Inside a robot's frame, a taped bundle of brake cables about 16 mm across passes through a cast hole into a closed room with circuit boards. The hole is 44 mm across in a wall 18 mm thick, and the bundle runs 3 mm above its centre. Something has to fill the hole round the bundle, keep dust out and protect the cables from the cast edge. The plug is already on the cables and is wider than the bundle, so it goes through the empty hole first. There is no load beyond the cables' own movement. One robot takes one, and we make 100 robots a year.

The plug is fitted before this piece, so a closed ring could never be threaded on. I make a 10 mm thick disc of NBR with a slit from the cable hole to the rim. It opens, goes round the bundle and is pushed into the wall.

The disc is 46 mm across for a 44 mm hole. That 1 mm squeeze on the radius holds it in place and presses the slit shut. The cable hole is 15.8 mm, slightly under the bundle, and lies 3 mm above centre, so the cables run straight.

A mould would not pay for 100 pieces a year. The shape is flat, so it is cut from sheet by water jet, slit included. A laser would char the edges of NBR this thick, and the rim and the slit have to close tightly.

CAD program (build123d, mm):

```python
"""Brake grommet."""

import math
from build123d import *

def polar(radius, angle, centre=(0, 0)):
    return centre[0] + radius * math.cos(math.radians(angle)), centre[1] + radius * math.sin(math.radians(angle))


def contour(circles):
    """The face inside a belt laid anticlockwise round circles (x, y, radius); a negative radius is a hollow."""
    if len(circles) == 1:
        return Face(Wire.make_circle(circles[0][2], Plane(circles[0][:2])))
    following = circles[1:] + circles[:1]
    normals = [math.degrees(math.atan2(b[1] - a[1], b[0] - a[0]) - math.acos((a[2] - b[2]) / math.dist(a[:2], b[:2]))) for a, b in zip(circles, following)]
    edges = []
    for k, (a, b) in enumerate(zip(circles, following)):
        sweep = (normals[k] - normals[k - 1]) % 360 - (360 if a[2] < 0 else 0)
        edges.append(Edge.make_three_point_arc(*(polar(a[2], normals[k - 1] + sweep * share, a) for share in (0, 0.5, 1))))
        edges.append(Edge.make_line(polar(a[2], normals[k], a), polar(b[2], normals[k], b)))
    return Face(Wire(edges))


BRAKE_HOLE = 44
GROMMET = 10
BRAKE_CABLE = (0, 3, 15.8)
SQUEEZE = 1
outline = [(0, 0, BRAKE_HOLE / 2)]
cables = [BRAKE_CABLE]

with BuildPart() as grommet:
    with BuildSketch():
        add(contour([(x, y, radius + SQUEEZE) for x, y, radius in outline]))
        for x, y, d in cables:
            with Locations((x, y)):
                Circle(d / 2, mode=Mode.SUBTRACT)
                Rectangle(0.4, BRAKE_HOLE, align=(Align.CENTER, Align.MAX), mode=Mode.SUBTRACT)
    extrude(amount=GROMMET)

result = grommet.part
```
